Foot of a six-axis robot arm. Datum: floor, on the vertical turning axis; x points to the rear.
- Pedestal: four M16 anchors at x, y = ±140 mm.
- Turning reducer: its fixed 168 mm output sits at z = 200, with nine M12 threads on a 140 circle, the first at 30° from x, and an 8 mm dowel at radius 70, 250°. Its grease outlet is at radius 58, 90°. Its 250 mm case turns above z = 206.
- Cable tube: 60 mm, on the axis; its 88 mm flange seats from below at z = 185.
- End stop: a 28 mm steel pin at x = 166, reaching z = 258, takes 22 kN at about z = 249.
- Inside: two rear connectors, each 34 x 58 mm behind their plate, with a cable relief 95 mm behind it; a 90 x 70 mm battery board at one side; a slack cable loop.
- Peak load: 2,330 N m of tilt, 1,225 N m about the axis.
- IP54. 300 a year.

The base must carry tilt into four anchors and still be a roomy, closed box for cables. With the arm over one corner, the opposite anchor takes at most 2,330 / 0.396 = 5.9 kN before the arm's weight helps.

I choose ductile iron, sand cast round one core that forms the cone and both boxes. Welding this shape would take many plates. The cone's walls are about 10 mm.

Only four corner pads touch the floor. The rest of the foot is relieved by 5 mm, so little is milled and the middle cannot rock. Four reamed 8 mm holes locate the casting for milling.

The deck is 15 mm thick under the reducer's seat, a 168 H7 recess 4 mm deep. The dowel enters a slot, because the recess already centres the reducer. A drilled passage takes old grease out through the side.

The stop pin sits 40 mm deep in a 52 mm boss, held by a set screw, so a bent pin can be replaced.

The part in FreeCAD (millimetres):

```python
"""Base."""

import math

import FreeCAD as App
import Part
from FreeCAD import Vector

STOCK = 3  # on every cast face that is machined
DRAFT = 1  # where small bosses and pads meet a wall, the pattern maker's fillets are left off
PITCH = {3: 0.5, 4: 0.7, 5: 0.8, 6: 1, 8: 1.25, 10: 1.5, 12: 1.75, 20: 1.5, 40: 1.5}
CLEAR = {3: 3.4, 4: 4.5, 5: 5.5, 6: 6.6, 8: 9, 10: 11, 12: 13.5}
SLOT_ROOM = 0.5  # a dowel that clocks enters a slot, which points at the pilot or pin that locates, and has this much room either way
CORD_DEPTH = 1.6
CORD_ROOM = 2.8
NOTCH, NOTCH_DEPTH = 5, 4  # each axis but A3 has a pair of zero notches, which take one gauge plate at its zero
A1_REDUCER_OUTPUT = 168


def way(side):
    return Vector(*[int(side[0] + "1") * (side[1] == axis) for axis in "XYZ"])


def point(side, level, u=0, v=0):
    return Vector(*{"X": (level, u, v), "Y": (u, level, v), "Z": (u, v, level)}[side[1]])


def polar(radius, angle, at=(0, 0)):
    return at[0] + radius * math.cos(math.radians(angle)), at[1] + radius * math.sin(math.radians(angle))


def ring(pcd, count, start=0, at=(0, 0)):
    return [polar(pcd / 2, start + k * 360 / count, at) for k in range(count)]


def grid(us, vs):
    return [(u, v) for u in us for v in vs]


def box(u0, u1, v0, v1, radius=0):
    return [(u0, v0, radius), (u1, v0, radius), (u1, v1, radius), (u0, v1, radius)]


def disc(d, at=(0, 0)):
    return [(*at, d / 2)]


def outline(axis, level, corners, inset=0):
    """The wire around corners (u, v, radius), moved inward by inset; a single corner is a circle."""
    if len(corners) == 1:
        u, v, radius = corners[0]
        return Part.Wire([Part.Circle(point("+" + axis, level, u, v), way("+" + axis), radius - inset).toShape()])
    spots, turns, edges = [point("+" + axis, level, *c[:2]) for c in corners], [], []
    for k, (corner, spot) in enumerate(zip(corners, spots)):
        radius = corner[2] if len(corner) > 2 else 0
        back = (spots[k - 1] - spot).normalize()
        ahead = (spots[(k + 1) % len(spots)] - spot).normalize()
        half = back.getAngle(ahead) / 2
        middle = (back + ahead).normalize()
        spot = spot + middle * (inset / math.sin(half))
        if radius:
            radius -= inset
            run = radius / math.tan(half)
            turns.append((spot + back * run, spot + middle * (radius / math.sin(half) - radius), spot + ahead * run))
        else:
            turns.append((spot,))
    for turn, following in zip(turns, turns[1:] + turns[:1]):
        if len(turn) == 3:
            edges.append(Part.Arc(*turn).toShape())
        if (turn[-1] - following[0]).Length > 1e-6:
            edges.append(Part.LineSegment(turn[-1], following[0]).toShape())
    return Part.Wire(edges)


def pad(axis, start, end, corners, draft=0, edge=0):
    """Extrudes an outline from one level to another, with draft and a rounded far edge."""
    if draft:
        inset = abs(end - start) * math.tan(math.radians(draft))
        solid = Part.makeLoft([outline(axis, start, corners), outline(axis, end, corners, inset)], True, True)
    else:
        solid = Part.Face(outline(axis, start, corners)).extrude(way("+" + axis) * (end - start))
    if edge:  # only on pads along z
        solid = solid.makeFillet(edge, [e for e in solid.Edges if all(abs(v.Z - end) < 1e-6 for v in e.Vertexes)])
    return solid


def spin(profile):
    """Revolves a profile of (r, level, radius) about the z axis."""
    return Part.Face(outline("Y", 0, profile)).revolve(Vector(0, 0, 0), Vector(0, 0, 1), 360)


def join(shape, parts):
    for part in parts:
        shape = shape.fuse(part).removeSplitter()
    return shape


def on_skin(shape, edge):
    """Whether the middle of an edge lies on the surface of a shape."""
    middle = Part.Vertex(edge.valueAt((edge.FirstParameter + edge.LastParameter) / 2))
    return shape.Shells[0].distToShape(middle)[0] < 1e-3


def inward(side, level, depth):
    return level - depth * int(side[0] + "1")


def facing(side, level, bounds):
    return [pad(side[1], level, inward(side, level, -STOCK - 2), box(*bounds))]


def pocket(side, mouth, floor, bounds, radius):
    return [pad(side[1], floor, mouth, box(*bounds, radius))]


def drill(side, mouth, floor, d, points):
    return [Part.makeCylinder(d / 2, abs(mouth - floor), point(side, mouth, u, v), way(side) * -1) for u, v in points]


def bore(side, mouth, floor, d, at=(0, 0), lead=0.8):
    """An H7 seat; without a lead-in, a plain recess."""
    solids = drill(side, mouth, floor, d, [at])
    if lead:
        solids.append(Part.makeCone(d / 2 + lead, d / 2, lead, point(side, mouth, *at), way(side) * -1))
    return solids


def tap_drill(m):
    return round(m - PITCH[m] + 0.01, 1)


def tap(side, mouth, depth, m, points, through=False):
    solids = drill(side, mouth, inward(side, mouth, depth), m, points)
    if not through:
        solids += drill(side, mouth, inward(side, mouth, depth + 3 * PITCH[m]), tap_drill(m), points)
    return solids


def spot_face(side, level, d, at=(0, 0)):
    return bore(side, inward(side, level, -STOCK - 1), level, d, at, 0)


def notch(side, level, *bounds):
    return pocket(side, level, inward(side, level, NOTCH_DEPTH), bounds, NOTCH / 2)


def pin_slot(side, level, depth, d, at):
    """For a dowel; it points at the centre."""
    r, heading = d / 2, math.degrees(math.atan2(at[1], at[0]))
    corners = [(*polar(across, heading + 90, polar(out, heading, at)), r)
               for out, across, _ in box(-r - SLOT_ROOM, r + SLOT_ROOM, -r, r)]
    return [pad(side[1], inward(side, level, depth), level, corners)]


FOOT, FOOT_RELIEF, FOOT_TOP, FOOT_PAD, FOOT_PAD_TOP = 170, 5, 20, 52, 25
ANCHORS, DOWELS = grid((-140, 140), (-140, 140)), grid((-102, 102), (-152, 152))  # dowel holes
CONE_FOOT_R, BASE_R, CONE_TOP, BASE_TOP, BASE_WALL = 151, 124, 154, 204, 10
DECK_UNDER = 185
A1_FACE = BASE_TOP - 4
REAR_BOX, REAR_BOX_HALF, REAR_BOX_LOW, REAR_BOX_TOP = 225, 100, 15, 165
SIDE_BOX, SIDE_BOX_HALF, SIDE_BOX_LOW, SIDE_BOX_TOP = 178, 75, 6, 140
BOX_BLEND = 5  # where both boxes meet the cone
LID_SEAT, LID_BOUNDS = -103, (127, 224, 28, 142)
LID_WINDOW = (143, 210, 48, 126)
LID_HOLES = grid((134, 218), (40, 135))
REAR_WINDOW = (-88, 88, 27, 153)
REAR_HOLES = grid((-60, 60), (21, 159)) + grid((-94, 94), (62, 112))
SIDE_WINDOW = (-63, 63, 24, 128)
SIDE_HOLES = grid((-69, 69), (14, 73, 132))
CARRIER_HOLES, A1_DOWEL = ring(140, 9, 30), polar(70, 250)
TUBE_D = 60
TUBE_HOLES = ring(76, 4, 45)
EARTH_AT = (51, 0)
CARRIER_RING = 80  # the O-ring that keeps the A1 grease from the carrier's screws
A1_PASSAGE, A1_DRAIN = (0, 58), (0, 192)  # the grease leaves under the carrier, and through the deck to the far side
A1_STOP = (166, 0)
STOP_PIN_D = 28
STOP_FLOOR = 143
STOP_SEAT = 183
STOP_BOSS = 52
STOP_SCREW = tap("-Y", -STOP_BOSS / 2, (STOP_BOSS - STOP_PIN_D) / 2 + 1, 8, [(A1_STOP[0], STOP_SEAT - 9)], True)
FLOOR_SEAT, FLOOR_R, FLOOR_HOLES = FOOT_RELIEF + 2, 156, ring(298, 8, 22.5)  # the plate that closes the underside


def base_skin():
    hem, cone = FOOT_TOP + 1, [(BASE_R + 1, CONE_TOP, 30), (BASE_R, BASE_TOP + STOCK), (0, BASE_TOP + STOCK)]
    boxes = (("X", 40, REAR_BOX, REAR_BOX_HALF, REAR_BOX_LOW, REAR_BOX_TOP), ("Y", 80, SIDE_BOX, SIDE_BOX_HALF, SIDE_BOX_LOW, SIDE_BOX_TOP))
    skin = spin([(0, hem), (CONE_FOOT_R + 1, hem), *cone])
    for axis, start, face, half, _, top in boxes:
        block = pad(axis, start, face + STOCK, [(-half, hem), (half, hem), (half, top, 6), (-half, top, 6)])
        joined = join(skin, [block])
        meeting = [e for e in joined.Edges if e.CenterOfMass.z > FOOT_PAD_TOP and on_skin(block, e) and on_skin(skin, e)]
        skin = joined.makeFillet(BOX_BLEND, meeting)
    parts = [spin([(0, 10), (CONE_FOOT_R + 11, 10), (CONE_FOOT_R + 10, FOOT_TOP - 0.5), (CONE_FOOT_R + 1, hem, 9), *cone])]
    for axis, start, face, half, low, top in boxes:
        parts.append(pad(axis, start, face + STOCK, box(-half, half, low, top / 2, 6)))
    parts.append(pad("Z", FOOT_RELIEF, FOOT_TOP, box(1 - FOOT, FOOT - 1, 1 - FOOT, FOOT - 1, 20), DRAFT, 3))
    for x, y in grid((-1, 1), (-1, 1)):
        inner = FOOT - FOOT_PAD
        corner = [(x * inner, y * inner, 26), (x * FOOT, y * inner, 4), (x * FOOT, y * FOOT, 14), (x * inner, y * FOOT, 4)]
        parts.append(pad("Z", FOOT_RELIEF, FOOT_PAD_TOP, corner, DRAFT, 1.5))
        parts.append(pad("Z", FOOT_RELIEF, -STOCK, corner, DRAFT))
    parts.append(pad("Y", -90, LID_SEAT - STOCK, box(*LID_BOUNDS, 4)))
    for y in (-1, 1):  # horns on the rear box, and the rib between them
        parts.append(pad("Z", REAR_BOX_TOP - 2, 195, [(184, y * 65, 3), (224, y * 65, 3), (224, y * 26, 3), (184, y * 48, 3)], 2, 2))
    parts.append(pad("Z", REAR_BOX_TOP - 2, 175, box(200, 222, -50, 50), 2, 2))
    parts.append(pad("Z", REAR_BOX_TOP - 2, STOP_SEAT + STOCK, disc(STOP_BOSS, A1_STOP), DRAFT))
    parts.append(pad("Z", 90, BASE_TOP - 2, box(-135, -110, -11, 11, 3), DRAFT, 2))  # zero mark of A1
    return join(skin, parts)


def base_room():
    low, high = CONE_FOOT_R - BASE_WALL, BASE_R - BASE_WALL
    room = spin([(0, -8), (low, -8), (low, FOOT_TOP + 2, 10), (high + 1, CONE_TOP, 30), (high, BASE_TOP - 10, 8), (93, BASE_TOP - 10, 6), (81, DECK_UNDER - STOCK),
                 (TUBE_D / 2 - STOCK, DECK_UNDER - STOCK), (TUBE_D / 2 - STOCK, BASE_TOP + 8), (0, BASE_TOP + 8)])
    room = join(room, [
        pad("X", 45, REAR_BOX + 8, box(*REAR_WINDOW, 6)),
        pad("Y", -80, LID_SEAT - 8, box(*LID_WINDOW, 8)),
        pad("Y", 60, SIDE_BOX + 8, box(*SIDE_WINDOW, 6)),
    ])
    room = room.cut(pad("Z", REAR_BOX_TOP, STOP_FLOOR - 7, disc(STOP_BOSS, A1_STOP), DRAFT))
    return room.cut(pad("Z", BASE_TOP, DECK_UNDER - STOCK, box(-10, 10, 66, BASE_R)))  # rib for the drain


BASE_DOWELS = drill("-Z", FOOT_RELIEF, FOOT_TOP + 1, 8, DOWELS)
BASE_CUTS = [
    *[facing("-Z", 0, (x - 35, x + 35, y - 35, y + 35)) for x, y in ANCHORS],
    spot_face("-Z", FLOOR_SEAT, 2 * FLOOR_R + 2),
    tap("-Z", FLOOR_SEAT, 9, 4, FLOOR_HOLES),
    spot_face("-Z", DECK_UNDER, 170),
    bore("-Z", DECK_UNDER, DECK_UNDER + CORD_DEPTH, TUBE_D + 2 * CORD_ROOM, lead=0),
    tap("-Z", DECK_UNDER, 9, 4, [*TUBE_HOLES, EARTH_AT]),
    spot_face("+Z", BASE_TOP, 256),
    bore("+Z", BASE_TOP, A1_FACE, A1_REDUCER_OUTPUT),
    bore("+Z", A1_FACE, A1_FACE - CORD_DEPTH, CARRIER_RING, lead=0),
    bore("+Z", A1_FACE - CORD_DEPTH, DECK_UNDER, TUBE_D),
    spot_face("+Z", STOP_SEAT, STOP_BOSS + 4, A1_STOP),
    bore("+Z", STOP_SEAT, STOP_FLOOR, STOP_PIN_D, A1_STOP),
    notch("+Z", BASE_TOP - 2, -141, -126, -NOTCH / 2, NOTCH / 2),
    tap("+Z", REAR_BOX_TOP, 6, 5, grid((192,), (-22, 22))),
    pin_slot("+Z", A1_FACE, 10, 8, A1_DOWEL),
    drill("+Z", A1_FACE, A1_DRAIN[1] - 3.5, 10, [A1_PASSAGE]),
    drill("+Z", A1_FACE, DECK_UNDER - STOCK, CLEAR[12], CARRIER_HOLES),
    *[bore("+Z", FOOT_PAD_TOP + 1, FOOT_PAD_TOP - 2, 34, at, 0) for at in ANCHORS],
    drill("-Z", 0, FOOT_PAD_TOP, 18, ANCHORS),  # M16 anchor bolts
    facing("+X", REAR_BOX, (-108, 102, REAR_BOX_LOW - 2, REAR_BOX_TOP + 2)),
    tap("+X", REAR_BOX, 10, 4, REAR_HOLES),
    pocket("-Y", LID_SEAT - STOCK - 1, LID_SEAT, (118, 236, 26, 152), 10),
    tap("-Y", LID_SEAT, 9, 4, LID_HOLES),
    facing("+Y", SIDE_BOX, (-SIDE_BOX_HALF - 2, SIDE_BOX_HALF + 2, SIDE_BOX_LOW - 2, SIDE_BOX_TOP + 2)),
    tap("+Y", SIDE_BOX, 10, 4, SIDE_HOLES),
    drill("+Y", BASE_R + 1, A1_PASSAGE[1], tap_drill(8), [A1_DRAIN]),
    tap("+Y", BASE_R + 1, 14, 8, [A1_DRAIN]),
]

base = base_skin().cut(base_room())
for solids in [*BASE_CUTS, BASE_DOWELS, STOP_SCREW]:
    base = base.cut(solids)

result = base.removeSplitter()
Part.show(result)
```
